In a robot's elbow, this drum joins the outer ring of a strain-wave reducer to the plate that carries the forearm. All of the forearm's load goes through it: 285 N·m at the drive's peak.

Datum: the reducer's input face, z toward the plate.
- Reducer: flange Ø138, z 0 to 12, with twelve 6.6 mm holes on Ø125, first at 15°; body Ø113 to z 55.
- Adapter: Ø150, screwed through the reducer's flange into the drum. It must clamp the flange, not the drum.
- Plate: near face at z 81, bore Ø100; eight M6 screws on Ø128 at 18, 54, 90, 126, 162, 234, 270 and 306°.
- A Ø76 hub from the reducer's output passes through the plate's bore and turns ±60° against the drum.

120 a year, indoors, in plain sight.

The drum is a thick-walled tube with a register at each end, so it is turned from 6061 tube and tapped from both ends.

The reducer's body centres in a Ø113 bore, and its flange lies in a Ø139 recess. The drum starts at z 0.5, so the adapter clamps the flange and cannot touch the drum first. At the far end a 4 mm lip closes in to Ø92, 8 mm clear of the hub all round, and carries the Ø100 spigot for the plate.

The wall follows the screws. Outside it is Ø150, then Ø143 from z 40; that leaves 4.5 mm of metal on each side of the M6 threads on Ø128. With 9 kN in each, the eight screws pass 8 × 9 kN × 0.15 × 64 mm = 690 N·m by friction, more than twice the peak.

The model, in build123d:

```python
"""Elbow drum."""

import math
from dataclasses import dataclass
from build123d import *

LARGE_FIT = 0.12
LEAD_IN = 0.5
POINT = 140  # drill point
PITCH = {3: 0.5, 4: 0.7, 5: 0.8, 6: 1, 8: 1.25, 10: 1.5, 12: 1.5, 16: 1.5, 25: 1.5, 32: 1.5, 60: 1.5}  # from M12 up: gland and ring nut threads
CLEARANCE = {3: 3.4, 4: 4.5, 5: 5.5, 6: 6.6, 8: 9, 10: 11, 12: 14}
COUNTERBORE = {3: 6.5, 4: 8, 5: 10, 6: 11, 8: 14, 10: 17.5}


@dataclass(frozen=True)
class Holes:
    """Like holes in one face of a piece. "out" points out of their mouths."""

    kind: str  # "clear", "drill", "tap" or "ream"
    size: float
    mouths: tuple
    out: tuple
    depth: float
    through: bool = True
    sink: float = 0  # depth of the counterbore

    @property
    def d(self):
        return CLEARANCE[self.size] if self.kind == "clear" else self.size

    @property
    def drill_d(self):
        if self.kind == "tap":
            return round(self.size - PITCH[self.size], 1)
        return round(self.size) - 0.2 if self.kind == "ream" else self.d

    @property
    def drill_depth(self):
        return self.depth + (2 * PITCH[self.size] if self.kind == "tap" else 1 if self.kind == "ream" else 0)

    def seats(self, place):
        """Where the heads of their screws bear, once the piece stands at its place."""
        return [place * Plane(mouth, z_dir=self.out).location * Pos(0, 0, -self.sink) for mouth in self.mouths]


@dataclass(frozen=True)
class Pattern:
    """Screws or pins of one size. The pieces that they join each take their holes from it, from a mouth's height to an end's."""

    size: float
    spots: tuple

    def holes(self, kind, mouth, end, through=True, sink=0, plane=Plane.XY):
        mouths = tuple(tuple(plane.from_local_coords((x, y, mouth))) for x, y in self.spots)
        return Holes(kind, self.size, mouths, tuple(plane.z_dir * math.copysign(1, mouth - end)), abs(mouth - end), through, sink)

    def clear(self, mouth, end, **more):
        return self.holes("clear", mouth, end, **more)

    def tapped(self, mouth, end, through=False, **more):
        return self.holes("tap", mouth, end, through, **more)

    def reamed(self, mouth, end, through=False, play=0, **more):
        return Pattern(self.size + play, self.spots).holes("ream", mouth, end, through, **more)


def polar(radius, angle):
    return radius * math.cos(math.radians(angle)), radius * math.sin(math.radians(angle))


def on_circle(size, d, count, start=0):
    return Pattern(size, tuple(polar(d / 2, start + k * 360 / count) for k in range(count)))


@dataclass(frozen=True)
class StrainWave:
    """Strain wave reducer: input face on z = 0, output face at z = length. With a body it has its own crossed roller bearing."""

    name: str
    ratio: int
    cup: float
    flange_d: float
    flange: float
    body_d: float
    length: float
    boss_d: float
    boss: float
    bore: float
    bolts: Pattern
    output: Pattern
    grams: float
    hub: tuple  # of the wave generator: diameter, from, to; measured from the motor's face
    cam: tuple  # from, to

    @property
    def register(self):
        return self.cup + 16


ELBOW_GEAR = StrainWave("strain wave reducer unit, size 32, 100:1, with crossed roller bearing", 100, 82, 138, 12, 113, 57, 80, 18, 26,
                        on_circle(6, 125, 12, 15), on_circle(8, 55, 8), 2500, (24, 4, 33), (18, 30))
SPIGOT = 4
ELBOW_D = 150
ELBOW_FACE_Y = -35
ADAPTER_THICKNESS = 15
ELBOW_GEAR_Y = ELBOW_FACE_Y + ADAPTER_THICKNESS
PLATE_Y = 61
PLATE_BORE = 100
ELBOW_DRUM_LENGTH, ELBOW_DRUM_BELT, ELBOW_DRUM_WAIST, ELBOW_DRUM_LIP, ELBOW_DRUM_BORE, SEAM = PLATE_Y - ELBOW_GEAR_Y, 40, 143, 4, 92, 0.5
DRUM_GROOVE = (145, 4)  # at the seam between adapter and drum: across, wide
DRUM_BOLTS = Pattern(6, tuple(spot for k, spot in enumerate(on_circle(6, 128, 10, 90).spots) if k not in (3, 7)))  # at the other two of the ten places, 198 and 342 degrees, the plate carries the elbow's end stops
ELBOW_DRUM_HOLES = {"gear": ELBOW_GEAR.bolts.tapped(ELBOW_GEAR.flange, ELBOW_GEAR.flange + 12),
                    "plate": DRUM_BOLTS.tapped(ELBOW_DRUM_LENGTH, ELBOW_DRUM_LENGTH - 14)}


def half_section(corners, lead_in=LEAD_IN):
    """The sketch that a round piece is revolved from, through corners (diameter, z), with a lead-in on each outside edge."""
    points = [Vector(d / 2, z) for d, z in corners]
    triples = list(zip(points[-1:] + points[:-1], points, points[1:] + points[:1]))
    sense = math.copysign(1, sum(b.cross(c).Z for _, b, c in triples))
    outside = [b for a, b, c in triples if b.X > 0 and sense * (b - a).normalized().cross((c - b).normalized()).Z > 0.99
               and min((b - a).length, (c - b).length) > 2 * lead_in]
    with BuildSketch(Plane.XZ) as sketch:
        Polygon(*points[:: int(sense)], align=None)
        if lead_in and outside:
            chamfer([v for v in sketch.vertices() if any((Vector(v) - b).length < 1e-6 for b in outside)], lead_in)
    return sketch.sketch


def turn(corners, lead_in=LEAD_IN, mode=Mode.ADD):
    revolve(half_section(corners, lead_in), Axis.Z, mode=mode)


def drill(*patterns):
    """Cuts holes with their counterbores; blind ones end in the drill's point."""
    for holes in patterns:
        corners = [(0, 0), (COUNTERBORE[holes.size], 0), (COUNTERBORE[holes.size], -holes.sink)] if holes.sink else [(0, 0)]
        corners += [(holes.d, -holes.sink), (holes.d, -holes.depth)]
        if holes.through:
            corners += [(0, -holes.depth)]
        else:
            tip = holes.drill_depth + holes.drill_d / 2 / math.tan(math.radians(POINT / 2))
            corners += [(holes.drill_d, -holes.depth), (holes.drill_d, -holes.drill_depth), (0, -tip)]
        hole = revolve(half_section(dict.fromkeys(corners), 0), Axis.Z, mode=Mode.PRIVATE)
        with Locations([Plane(mouth, z_dir=holes.out).location for mouth in holes.mouths]):
            add(hole, mode=Mode.SUBTRACT)


ELBOW_DRUM_SECTION = [(ELBOW_GEAR.body_d, ELBOW_GEAR.flange), (ELBOW_GEAR.flange_d + 1, ELBOW_GEAR.flange), (ELBOW_GEAR.flange_d + 1, SEAM),
                      (DRUM_GROOVE[0], SEAM), DRUM_GROOVE, (ELBOW_D, DRUM_GROOVE[1]),
                      (ELBOW_D, ELBOW_DRUM_BELT), (ELBOW_DRUM_WAIST, ELBOW_DRUM_BELT), (ELBOW_DRUM_WAIST, ELBOW_DRUM_LENGTH),
                      (PLATE_BORE - LARGE_FIT, ELBOW_DRUM_LENGTH), (PLATE_BORE - LARGE_FIT, ELBOW_DRUM_LENGTH + SPIGOT), (ELBOW_DRUM_BORE, ELBOW_DRUM_LENGTH + SPIGOT),
                      (ELBOW_DRUM_BORE, ELBOW_DRUM_LENGTH - ELBOW_DRUM_LIP), (ELBOW_GEAR.body_d, ELBOW_DRUM_LENGTH - ELBOW_DRUM_LIP)]

with BuildPart() as drum:
    turn(ELBOW_DRUM_SECTION)
    drill(*ELBOW_DRUM_HOLES.values())

result = drum.part
```
